This plate is the floor of a spraying drone's hub and ties eight arms together. Datum: its centre; arms at 22.5° and every 45°.

- Arm brackets on top, M6 threads: 201 mm out, ±20 across; 295 out, ±36 across. Each pulls outward with 8 kN at peak thrust.
- Eight 2 mm walls between brackets: two tabs each, 20 wide, ±50 from the middle, 309 out.
- Leg clamps below, M5: x ±95 and ±170, y ±220 and ±256.
- Tank hangers below, M8: x 0 and ±195, y ±200.
- Busbar posts, M5: radius 62 at 45° and 225°; radius 100 at 0°, 45°, 180° and 225°.
- Fuse block, M4: (±20, 150).
- Hose unions, 16 mm: radius 130 at 67.5° and every 90°.
- Cable grommets, 28 mm: ±(105, 105), ±(167, −141), ±(141, −167).

Wet with spray. 100 a year.

The arms pull in the plane of the plate, so a flat sheet does the work and needs no bends. I take 3 mm aluminium 6061-T6, laser cut and anodised against the spray. Four M6 screws share each bracket's 8 kN: 2,000 N / (6 x 3 mm) = 111 MPa of bearing, well under the alloy's yield of about 275.

The outline is an octagon, 632 mm across flats, with its corners toward the arms and rounded to 20 mm. The flats run along the walls and leave about 5 mm of metal outside their slots. These are 3 x 22 mm, so 2 x 20 mm tabs drop in with play. Screw holes are plain clearance holes, 4.5 to 9 mm, because every thread is in the neighbouring part. The hose and cable openings are cut to the sizes of their fittings. All holes come from one laser program, which keeps the eight bracket patterns true to each other.

The part in CadQuery (millimetres):

```python
"""Lower plate."""

from math import cos, radians, sin, tan
import cadquery as cq

ARMS, FIRST_ARM = 8, 22.5
ARM_ANGLES = [FIRST_ARM + 360 / ARMS * k for k in range(ARMS)]
HINGE_R = 250
CLEAR = {3: 3.4, 4: 4.5, 5: 5.5, 6: 6.6, 8: 9}  # clearance holes, ISO 273
PLATE_T = 3
HUB_LOW = 900
LOWER_FLAT = 316
WALL_T, WALL_FLAT, WALL_LEAN, WALL_TAB, WALL_TABS_X = 2, 310, 4, 20, (-50, 50)
HOSE_HOLE, HOSE_HOLE_R, LOOM_HOLE, LOOM_HOLE_AT = 16, 130, 28, (-105, -105)
LEAD_ANGLE, LEAD_HOLE_R, LEAD_HOLES_Y = -45, 218, (18, -18)
BOSSES = [(-49, 20), (-49, -20), (45, 36), (45, -36)]
LEG_Y = 238
SADDLE_SCREW = 18
LEG_SADDLES_X = (95, 170)
HANGERS = [(x, y) for y in (-200, 200) for x in (-195, 0, 195)]
MINUS_POSTS = (62, (45, 225))
PLUS_POSTS = (100, (0, 45, 180, 225))
FUSE_AT = (0, 150)
FUSE_SCREWS = [(-20, 0), (20, 0)]


def polar(r, angle):
    return r * cos(radians(angle)), r * sin(radians(angle))


def turned(x, y, angle):
    """Where a point lies after a turn about the plate's centre."""
    c, s = polar(1, angle)
    return x * c - y * s, x * s + y * c


def slope(angle):
    return tan(radians(angle))


UPRIGHT = [k for k in range(ARMS) if k % 2]
BRACKET_HOLES = [turned(HINGE_R + x, y, a) for a in ARM_ANGLES for x, y in BOSSES]
SADDLE_HOLES = [(i * x, j * LEG_Y + k * SADDLE_SCREW) for x in LEG_SADDLES_X for i in (-1, 1) for j in (-1, 1) for k in (-1, 1)]
BUS_POSTS = [polar(r, a) for r, angles in (MINUS_POSTS, PLUS_POSTS) for a in angles]
HOSE_HOLES = [polar(HOSE_HOLE_R, ARM_ANGLES[k]) for k in UPRIGHT]
LEAD_HOLES = [turned(LEAD_HOLE_R, y, LEAD_ANGLE) for y in LEAD_HOLES_Y]
LOOM_HOLES = [turned(x, y, a) for a in (0, 180) for x, y in (LOOM_HOLE_AT, *LEAD_HOLES)]


def wall_slots(z):
    """The slots that take one wall's tabs, in a plate whose middle is at z."""
    r = WALL_FLAT - WALL_T / 2 - (z - HUB_LOW) * slope(WALL_LEAN)
    return (
        cq.Workplane("XY")
        .pushPoints([(r, x) for x in WALL_TABS_X])
        .rect(PLATE_T, WALL_TAB + 2)
        .extrude(PLATE_T)
        .edges("|Z")
        .fillet(0.8)
    )


corner_r = LOWER_FLAT / cos(radians(180 / ARMS))
plate = (
    cq.Workplane("XY")
    .polyline([polar(corner_r, a) for a in ARM_ANGLES])
    .close()
    .extrude(PLATE_T)
    .edges("|Z")
    .fillet(20)
)

slots = wall_slots(HUB_LOW - PLATE_T / 2)
for k in range(ARMS):
    plate = plate.cut(slots.rotate((0, 0, 0), (0, 0, 1), 360 / ARMS * k))

result = (
    plate.faces(">Z")
    .workplane(origin=(0, 0, PLATE_T))
    .pushPoints(BRACKET_HOLES)
    .hole(CLEAR[6])
    .pushPoints(SADDLE_HOLES + BUS_POSTS)
    .hole(CLEAR[5])
    .pushPoints(HANGERS)
    .hole(CLEAR[8])
    .pushPoints([(FUSE_AT[0] + x, FUSE_AT[1] + y) for x, y in FUSE_SCREWS])
    .hole(CLEAR[4])
    .pushPoints(HOSE_HOLES)
    .hole(HOSE_HOLE)
    .pushPoints(LOOM_HOLES)
    .hole(LOOM_HOLE)
)
```
